Eight a year are needed of a bracket that holds one end of a feed roller in front of a stamping die. One shape should serve both ends. Datum: the axle's axis, with x toward the die.

- Axle: 25 mm diameter, fixed; it must not turn or slide.
- Roller: 150 mm diameter, its end 303 mm from the tool's centre line. Passing strip reaches 302.5 mm out and lies 75 mm above the axis.
- Die plate to mount on: its end is at x = 21, its top 69 mm above the axis. Within 305 mm of the centre line it is cut back to x = 100 for the roller.
- Beside the die's end, a notch in the plate below is free up to x = 22 and out to 350 mm from the centre line. Within 310 mm it goes back to x = 86 for the roller.
- Load: 150 N from roller and axle; allow 1 kN for a person leaning on it.
- The roller must lift off with its brackets.

The axle lies 69 mm below the mounting face and just outside the die, so the bracket is an L: a tail on the die and a jaw hanging in front of it. I mill it from 34 mm C45 plate. It is symmetrical across its thickness, so the same piece fits both ends.

With its inner face 305 mm from the centre line, it clears the roller by 2 mm and the strip by 2.5 mm.

The tail is 25 mm high. With 1 kN on the axle and 21 mm of lever to the die's edge, bending is 21,000 / 3,540 = 6 MPa. Two M10 screws, 42 mm apart, hold it down, and they set its size more than the load does.

The 25 mm bore is slit by 2 mm to the front. An M10 screw across the slit, 38 mm from the axis, clamps the axle without a key. A 10 mm cutter relief in the inside corner keeps it clear of the die's edge.

CAD program (FreeCAD, mm):

```python
"""Roller arm. Origin on the axle, which a screw across the slit clamps; the same piece serves both sides."""

import math

import FreeCAD as App
import Part
from FreeCAD import Vector

M10_CLEAR, M10_CBORE = 11, 18
LIFT = 6
PLATE_T, RISER_H, BACKING_T, DIE_T = 40, 90, 25, 45
SHOE_T = 90
MILL_R = 10
SHOE_Z = PLATE_T + RISER_H
SHOE_TOP = SHOE_Z + SHOE_T
DIE_Z = SHOE_TOP + BACKING_T
DIE_TOP = DIE_Z + DIE_T
BACKING_ENDS = (-1105, -376, 208, 895)
SPLIT_X = 661  # a joint between die plates, far from this arm
DIE_ENDS = sorted([*BACKING_ENDS, SPLIT_X])
ROLLER_X = -1126
ROLLER_D = 150
ROLLER_Z = DIE_TOP + LIFT - ROLLER_D / 2
BEARING_BORE = 25
ARM_W, ARM_H, ARM_ENDS, ARM_JAW, SLIT = 34, 25, (-1190, -955), 37, 2
ARM_SCREWS, CLAMP_X, ARM_CBORE = (-1030, -988), -1164, 11
ARM_KNEE, ARM_SOLE = DIE_ENDS[0] - 1 - ROLLER_X, DIE_TOP - ROLLER_Z


def arm_outline():
    tip, tail = (x - ROLLER_X for x in ARM_ENDS)
    top = ARM_SOLE + ARM_H
    mid = MILL_R * (1 - math.sqrt(0.5))

    def line(a, b):
        return Part.LineSegment(point(a), point(b)).toShape()

    def arc(a, b, c):
        return Part.Arc(point(a), point(b), point(c)).toShape()

    def point(p):
        return Vector(p[0], -ARM_W / 2, p[1])

    return Part.Face(Part.Wire([
        line((tip + MILL_R, -ARM_JAW), (ARM_KNEE, -ARM_JAW)),
        line((ARM_KNEE, -ARM_JAW), (ARM_KNEE, ARM_SOLE - 2 * MILL_R)),
        # cutter relief, clear of the die's corner
        arc((ARM_KNEE, ARM_SOLE - 2 * MILL_R), (ARM_KNEE - MILL_R, ARM_SOLE - MILL_R), (ARM_KNEE, ARM_SOLE)),
        line((ARM_KNEE, ARM_SOLE), (tail, ARM_SOLE)),
        line((tail, ARM_SOLE), (tail, top)),
        line((tail, top), (tip + MILL_R, top)),
        arc((tip + MILL_R, top), (tip + mid, top - mid), (tip, top - MILL_R)),
        line((tip, top - MILL_R), (tip, -ARM_JAW + MILL_R)),
        arc((tip, -ARM_JAW + MILL_R), (tip + mid, -ARM_JAW + mid), (tip + MILL_R, -ARM_JAW)),
    ]))


top = ARM_SOLE + ARM_H
piece = arm_outline().extrude(Vector(0, ARM_W, 0))
piece = piece.cut(Part.makeCylinder(BEARING_BORE / 2, ARM_W + 2, Vector(0, -ARM_W / 2 - 1, 0), Vector(0, 1, 0)))
slit_l = ROLLER_X - ARM_ENDS[0]
piece = piece.cut(Part.makeBox(slit_l + 1, ARM_W + 2, SLIT, Vector(-slit_l - 1, -ARM_W / 2 - 1, -SLIT / 2)))
for x in (CLAMP_X, *ARM_SCREWS):
    x -= ROLLER_X
    piece = piece.cut(Part.makeCylinder(M10_CLEAR / 2, top + 1, Vector(x, 0, 0)))
    piece = piece.cut(Part.makeCylinder(M10_CBORE / 2, ARM_CBORE + 1, Vector(x, 0, top - ARM_CBORE)))
# thread for the clamping screw, below the slit
piece = piece.cut(Part.makeCylinder(10 / 2, ARM_JAW + 1, Vector(CLAMP_X - ROLLER_X, 0, -ARM_JAW - 1)))

result = piece
Part.show(result)
```
